Please design the plate that carries a 400 W servo motor in a robot's base and lets a fitter tension its belt. One per robot, 3,000 a year.

Datum: the motor's axis and mounting face, x toward the driven pulley, whose axis is 46.5 mm away. The motor has a 50 mm pilot, 4.5 high, and four holes for M4 on a 70 mm circle, at 45°. Its flange is 60 mm square, with the corners turned to 80 mm diameter, and 6 mm thick there. It is screwed on from its own side. Above, 10 mm from the motor's face, lies a fixed aluminium carrier with two M5 threads at x = −34.5, y = ±28.5. The motor must shift ±1.5 mm along x, then be locked.

Belt pull reaches 250 N. The motor's heat leaves through the carrier. A cable bundle of 13 mm radius rises on the driven pulley's axis, and the housing's rear opening is at x = −50.5. The room is dry.

The plate is both slide and heat path, so it is solid 5052-H32, 10 mm thick, filling the gap between motor and carrier. It is laser-cut to a rectangle of 70.5 × 71 mm with rounded corners. The front edge, at x = 30.5, stays 1.5 mm from the cables with the motor fully forward.

A 50.3 mm hole takes the pilot. Four M4 threads run through the full thickness, so the motor needs no nuts.

Two milled slots, 5.5 mm wide with 3 mm of travel, lie over the carrier's threads. Both are at the rear edge, where a key reaches them through the opening. Two M5 screws at 8 kN hold 2 × 8 × 0.15 = 2.4 kN by friction, against a 250 N pull.

Under a flat plate the motor could not move back to tension the belt: the screws stand 4.9 mm from the corners of its flange in mid-travel, where their 10 mm washers would already touch, and even bare 8.5 mm heads would stop it after 0.75 mm of the 1.5. So each slot lies in a recess milled from the motor's side, 6.5 mm deep. Its inner front corner has a radius of 5.5 mm, centred on the slot's front end. It is open to the rear and to the side, where a wall would be only 1.5 mm thick and run out to a feather edge.

Washer and head, 6 mm together, lie inside the plate. The floor above them is 3.5 mm thick, so the screws are M5 × 12, with 12 − 1 − 3.5 = 7.5 mm in the carrier's threads. They go in with the motor forward. With it fully back, the flange's corners are 3.6 mm from the screws' axes, which still lets a 4 mm key past.

The model, in OpenSCAD:

```openscad
// Swivel motor plate.

$fn = 96;
eps = 0.01;

// Motor
motor_pilot = 50;
motor_circle = 70;
motor_screw = 4;

// Belt and pulleys
belt_length = 225;
belt_pitch = 5;
pinion_teeth = 20;
wheel_teeth = 32;

// Centre distance of a timing belt on two pulleys.
function belt_centres(length, pitch, small, large) =
    let (straight = length - pitch * (small + large) / 2)
    (straight + sqrt(pow(straight, 2) - 2 * pow((large - small) * pitch / PI, 2))) / 4;

swivel_span = belt_centres(belt_length, belt_pitch, pinion_teeth, wheel_teeth);

// Plate
thickness = 10;
slot = 3;  // travel for tensioning a belt
clearance = 5.5;  // M5
clamps = [[-81, 28.5], [-81, -28.5]];
shape = [[24, 29, 6.5], [-33.5, 29, 6.5], [-33.5, -29, 6.5], [24, -29, 6.5]];  // x, y, radius
slots = [for (p = clamps) [p.x + swivel_span, p.y]];

// keeps the clamp screws' heads and washers clear of the motor's flange
wide = 11;  // twice the corner's radius
deep = 6.5;

module outline(circles) {
    hull()
        for (c = circles)
            translate([c[0], c[1]]) circle(r = c[2]);
}

module slot_center_to_center(length, d) {
    hull()
        for (x = [-length / 2, length / 2])
            translate([x, 0]) circle(d = d);
}

module rounded_square(size, r) {
    offset(r = r) square(size - 2 * r, center = true);
}

module motor_taps() {
    for (angle = [45 : 90 : 315])
        rotate([0, 0, angle])
            translate([motor_circle / 2, 0, -eps])
                cylinder(d = motor_screw, h = thickness + 2 * eps);
}

difference() {
    linear_extrude(height = thickness)
        difference() {
            outline(shape);
            circle(r = motor_pilot / 2 + 0.15);
            for (p = slots)
                translate(p) slot_center_to_center(slot, clearance);
        }

    // the recesses, from the motor's side and past the plate's rear and side edges
    translate([0, 0, -eps])
        linear_extrude(height = deep + eps)
            for (p = slots)
                translate([p.x + slot / 2 - wide, p.y + sign(p.y) * wide])
                    rounded_square(3 * wide, wide / 2);

    motor_taps();
}
```
